- Carries the stepper motor that winds down the head of a laboratory evaporator.
- Datum: the motor's mounting face (x 0), its shaft axis (y 0, rearward positive) and the base deck (z 0).
- Motor: 60 mm square, to the left of x 0, its shaft level at z 39. Pilot 38.1 mm across and 1.6 mm long; four M4 threads on a 47.14 mm square.
- Drum on the shaft: 24 mm across, from x 4 to 26.
- Rope: leaves the drum upward at x 11, y 6.6. It pulls 120 N in use, and 1.65 N·m / 6.6 mm = 250 N if the motor stalls.
- Deck: M4 threads at x 24, y −23 and 22. Screws go in from above with the drum in place.
- Free space: from 45 mm in front of the shaft to 31 mm behind it, where the gas spring's tube comes down with the head.
- Indoors, under a cover.
- 2,000 a year.

The rope tries to lift the motor off the deck, so the bracket is a simple angle whose foot reaches under the drum to the two deck threads. It is laser-cut from 3 mm mild steel, folded once and zinc-plated.

At 3 mm the upright leaves 1 mm to the drum. It is 60 mm wide like the motor, with a 38.5 mm hole that centres the pilot. The bend's outer radius ends 6 mm above the deck and the motor starts at 9 mm, so the motor seats on flat sheet.

The foot is worst loaded at its screw holes, 13 mm from the rope. With the motor stalled that gives 250 × 13 = 3,250 N·mm on a section of 51 × 3 mm: 3,250 / 76.5 = 42 MPa, well below the steel's 235 MPa.

The screws sit 22 and 23 mm from the shaft axis, outside the drum's 12 mm radius, so a screwdriver reaches them straight from above.

CAD program (CadQuery, mm):

```python
"""Winch bracket, in the whole machine's coordinates: the brief's datum is at x -8, y 180, z 28."""

import cadquery as cq

DECK = 28
WINCH, WINCH_T, WINCH_HOLES, WINCH_SCREWS = (-8, 180, 67), 3, 47.14, [(16, 157), (16, 202)]

WINCH_Y, WINCH_TOE = (WINCH[1] - 30, WINCH[1] + 30), 25

x, t = WINCH[0], WINCH_T
(front, back), top = WINCH_Y, WINCH[2] + 31

# The foot and the upright, with a rounded bend
bracket = (
    cq.Workplane("XZ", origin=(0, back, 0))
    .polyline([(x, DECK), (WINCH_TOE, DECK), (WINCH_TOE, DECK + t), (x + t, DECK + t), (x + t, top), (x, top)])
    .close()
    .extrude(back - front)
)
bracket = bracket.edges(cq.selectors.NearestToPointSelector((x + t, WINCH[1], DECK + t))).fillet(t)
bracket = bracket.edges("<X and <Z").fillet(2 * t)
bracket = bracket.edges("|X and >Z").fillet(5)

# The winch's opening and its four holes
bracket = (
    bracket.copyWorkplane(cq.Workplane("YZ", origin=WINCH))
    .circle(19.25)
    .rarray(WINCH_HOLES, WINCH_HOLES, 2, 2)
    .circle(2.25)
    .cutBlind(t)
)

# Screw holes in the foot
result = (
    bracket.copyWorkplane(cq.Workplane("XY", origin=(0, 0, DECK)))
    .pushPoints(WINCH_SCREWS)
    .circle(4.5 / 2)
    .cutBlind(t)
)
```
